At the free end of a small bowl conveyor, a block on each side holds the idle drum's bearing, 26 mm outside and 8 mm wide, and must let the drum be moved 6 mm along the frame to tension the belt. Taking the drum's axis and the side rail's inner face as datum, the rail is 20 mm thick and 40 mm high, its capped end stands 28 mm behind the axis, and slots in its outer face take M5 nuts 10 mm above and below the middle. The belt turns at a radius of 20 mm, and the next machine may stand right against it; each block takes about 150 N of belt pull among splashes of broth, and 60 are made a year.

Bearing seat, clamping face and tension screw must keep their places to each other, so they share one block, milled from 6061.

The body reaches 22 mm behind the axis, which leaves 6 mm to the rail's cap for the travel. An M5 thread 14 mm long runs through it toward the rail. Its screw pushes on the cap and takes the belt's pull. A key reaches it through a 5.5 mm hole from the nose, so the tension is set from the conveyor's end, with the next machine moved away from it.

A tongue 7 mm thick lies on the rail's outer face. Its two screws keep the block at its height along the slots and then clamp it. They stand one above the other, so until they are tight the block can tip about them, and the tension screw, 9.5 mm off the middle, tips it with about 1.4 N m. For tensioning they are therefore only eased, and a straight-edge sets the block's top flush with the rail's before they are tightened.

The bearing sits 8 mm deep from the inner face, with an 18 mm relief 1 mm deeper, so that its inner ring turns free. The nose ends 19 mm in front of the axis, 1 mm behind the belt.

The part in build123d (millimetres):

```python
"""Idle end block."""

from collections import namedtuple
from functools import cache
from build123d import *

X, Y, Z = Vector(1, 0, 0), Vector(0, 1, 0), Vector(0, 0, 1)
HANGING = (Align.CENTER, Align.CENTER, Align.MAX)
SIDES = (-1, 1)
SEAT_FIT = 0.012
PITCH = {3: 0.5, 4: 0.7, 5: 0.8, 6: 1.0, 8: 1.25, 10: 1.0, 12: 1.75, 14: 1.5, 16: 1.5, 20: 1.5, 22: 1.5, 32: 1.5}
CORE = {3: 2.5, 4: 3.3, 5: 4.2, 6: 5.0, 8: 6.8}
CLEAR = {3: 3.4, 4: 4.5, 5: 5.5, 6: 6.6, 8: 9.0}
Conveyor = namedtuple("Conveyor", "name idle drive legs guide brackets sensor tabs block_l screws watch")  # watch: the sensors on the rear rail
INFEED = Conveyor("Infeed", -958, -2, (-780, -213), (-848, 8), ((-440, 1), (-74, -1)), -256, (-392, -350), 58, (40,), (-396,))
RAIL = (20, 40)
SLOT_Z = 10
TRANSFER_Z = 17.5
TRANSFER_SCREW_X = 13.5
END_NOSE, END_BODY, END_TONGUE = 19, 22, 7
DRUM_BEARING, DRUM_RELIEF, JACK_AT = (10, 26, 8), 18, (9.5, 15)


def on(x=0, y=0, z=0, up=Z, along=None):
    """A place whose z axis points along up."""
    return Plane((x, y, z), x_dir=along or (Y if abs(up.X) > 0.9 else X), z_dir=up).location


def seat_d(bearing):
    return bearing[1] - SEAT_FIT


def outline(*corners, plane=Plane.XY, corner=fillet):
    """A closed sketch through (x, y), or (x, y, size) where the corner is rounded or chamfered."""
    with BuildSketch() as sketch:
        Polygon(*[c[:2] for c in corners], align=None)
        for x, y, size in (c for c in corners if len(c) == 3):
            corner(sketch.vertices().sort_by_distance((x, y, 0))[0], size)
    return plane * sketch.sketch


def block(xs, ys, zs, mode=Mode.ADD):
    with Locations((sum(xs) / 2, sum(ys) / 2, sum(zs) / 2)):
        Box(abs(xs[1] - xs[0]), abs(ys[1] - ys[0]), abs(zs[1] - zs[0]), mode=mode)


def drill(face, spots, d, depth, lead_in=0):
    """Holes that go in at a face, against its z axis."""
    with Locations(*[face * Pos(*spot) for spot in spots]):
        Cylinder(d / 2, depth, align=HANGING, mode=Mode.SUBTRACT)
        if lead_in:
            Cone(d / 2, d / 2 + lead_in, lead_in, align=HANGING, mode=Mode.SUBTRACT)


def tap(face, spots, m, depth):
    """Blind threads, with their core holes three pitches deeper."""
    drill(face, spots, m, depth)
    drill(face, spots, CORE[m], depth + 3 * PITCH[m])


CENTRE = [(0, 0)]


def at_joint(c, driven):
    """The drums that face each other are fixed; each band is taken up at its outer end, where a key reaches the screws."""
    return driven == (c is INFEED)


END_T = RAIL[0] + END_TONGUE


def end_screws(c):
    return [(x, side * SLOT_Z) for x in c.screws for side in SIDES]


@cache
def make_end_block(c, driven):
    """About the drum's axis, x toward the rail, z outward from the rail's inner face. At the joint its nose is stepped for the transfer plate."""
    h, joint = RAIL[1] / 2, at_joint(c, driven)
    half = [(c.block_l, h, 2), *([(0, h), (-6, TRANSFER_Z, 7), (-END_NOSE, TRANSFER_Z, 2)] if joint else [(-END_NOSE, h, 8)])]
    with BuildPart() as end:
        extrude(outline(*half, *[(x, -y, *r) for x, y, *r in half[::-1]]), END_T, dir=Z)
        block((END_BODY, c.block_l), (-h, h), (0, RAIL[0]), Mode.SUBTRACT)
        drill(on(up=-Z), CENTRE, seat_d(DRUM_BEARING), DRUM_BEARING[2], lead_in=0.5)
        drill(on(up=-Z), CENTRE, DRUM_RELIEF, DRUM_BEARING[2] + 1)
        drill(on(z=END_T), end_screws(c), CLEAR[5], END_TONGUE)
        if driven:
            drill(on(up=-Z), CENTRE, DRUM_BEARING[0] + 2, END_T)
        if joint:
            for side in SIDES:
                tap(on(-TRANSFER_SCREW_X, side * TRANSFER_Z, JACK_AT[1], side * Y), CENTRE, 4, 8)
        else:  # for the take-up screw
            drill(on(-END_NOSE, *JACK_AT, -X), CENTRE, CLEAR[5], END_NOSE + END_BODY - 14)
            drill(on(END_BODY, *JACK_AT, X), CENTRE, 5, 14)
    return end.part


result = make_end_block(INFEED, driven=False)
```
